Operators set a robot's mist output by hand, often in wet gloves. Please design what they turn. It goes on a potentiometer with a split, knurled 6 mm shaft, which turns 270 degrees against its own stops.

Heights are from the black front plate, along the shaft. The shaft's tip is at 15.5 mm. Its threaded bush ends at 4 mm, with a nut 10 mm across flats and 2 mm high round it. A raised ring on the plate, 4 mm high and about 47.2 mm inside, surrounds the shaft; your part turns within it. A dimple in the plate, 32 mm above the shaft, marks the middle setting, and the user must see where the setting stands.

It must pull off for repairs without tools. Expect drips of dilute disinfectant. 1,000 a year.

Gloves call for a large grip, and the ring allows about 47 mm. The foot is 46 mm across, which leaves some 0.6 mm all round, and the grip above it 43.5 mm. The knob is 17 mm high and runs 1 mm clear of the plate.

It is injection moulded in ABS as a cup with 2.5 mm walls, so that the top does not sink as a solid one would. The hollow also clears the nut and the threaded bush. From the roof hangs a 10 mm boss, 6 mm long, with a bore of 5.91 mm. The split shaft closes slightly as it enters and grips by its knurl, so no screw is needed and the knob pulls off by hand. The boss ends 9.5 mm above the plate, 5.5 mm clear of the bush.

A groove 12 mm long and 0.5 mm deep in the top is the pointer. Outer and inner walls have 1 to 3 degrees of draft, and the top edge is rounded to 2 mm.

The part in FreeCAD (millimetres):

```python
"""Knob."""

import math
import FreeCAD as App
import Part
from FreeCAD import Vector

LINER = 2.5
DRAFT = 1
LINER_R = 1.2
ROOT_R = 0.8
KNOB_D = 46
KNOB_H = 17
KNOB_BAND = 6
KNOB_GRIP = 43.5


def tan(angle):
    return math.tan(math.radians(angle))


def window(size, spot, z, reach):
    """An upright slot, cut to reach above and below z."""
    x, y = spot
    r = size[0] / 2
    h = size[1] / 2 - r
    z0 = z - reach
    a, b = Vector(x + r, y - h, z0), Vector(x + r, y + h, z0)
    c, d = Vector(x - r, y + h, z0), Vector(x - r, y - h, z0)
    outline = Part.Wire([
        Part.LineSegment(a, b).toShape(),
        Part.Arc(b, Vector(x, y + h + r, z0), c).toShape(),
        Part.LineSegment(c, d).toShape(),
        Part.Arc(d, Vector(x, y - h - r, z0), a).toShape(),
    ])
    return Part.Face(outline).extrude(Vector(0, 0, 2 * reach))


def boss(d, z0, z1, draft=0):
    """Round boss or hole, d across at z0, that narrows toward z1 by the draft."""
    ends = d / 2, d / 2 - abs(z1 - z0) * tan(draft)
    foot = Vector(0, 0, min(z0, z1))
    if draft:
        return Part.makeCone(*(ends if z1 > z0 else ends[::-1]), abs(z1 - z0), foot)
    return Part.makeCylinder(d / 2, abs(z1 - z0), foot)


def round_edges(piece, z):
    """The circular edges that lie level at z."""
    return [e for e in piece.Edges if isinstance(e.Curve, Part.Circle) and abs(e.CenterOfMass.z - z) < 0.01]


def make_knob():
    """Pushed on the potentiometer's split, knurled shaft of 6. Heights here are from the knob's foot, 1 mm above the front plate."""
    roof = KNOB_H - LINER
    knob = boss(KNOB_D, 0, KNOB_BAND, 3)
    knob = knob.fuse(boss(KNOB_GRIP, KNOB_BAND, KNOB_H, DRAFT)).removeSplitter()
    knob = knob.makeFillet(2, round_edges(knob, KNOB_H))
    knob = knob.cut(boss(KNOB_D - 2 * LINER, 0, KNOB_BAND - 2, 3))
    knob = knob.cut(boss(KNOB_GRIP - 2 * LINER, KNOB_BAND - 2, roof, DRAFT))
    knob = knob.fuse(boss(10, roof, roof - 6, DRAFT)).removeSplitter()
    knob = knob.makeFillet(LINER_R, round_edges(knob, roof))
    # only the outer edge of the step is an inside corner
    corner = max(round_edges(knob, KNOB_BAND - 2), key=lambda e: e.Curve.Radius)
    knob = knob.makeFillet(ROOT_R, [corner])
    knob = knob.cut(boss(5.91, roof, roof - 6))
    knob = knob.cut(window((1.2, 12), (0, 12), KNOB_H, 0.5))  # pointer
    return knob


result = make_knob()
Part.show(result)
```
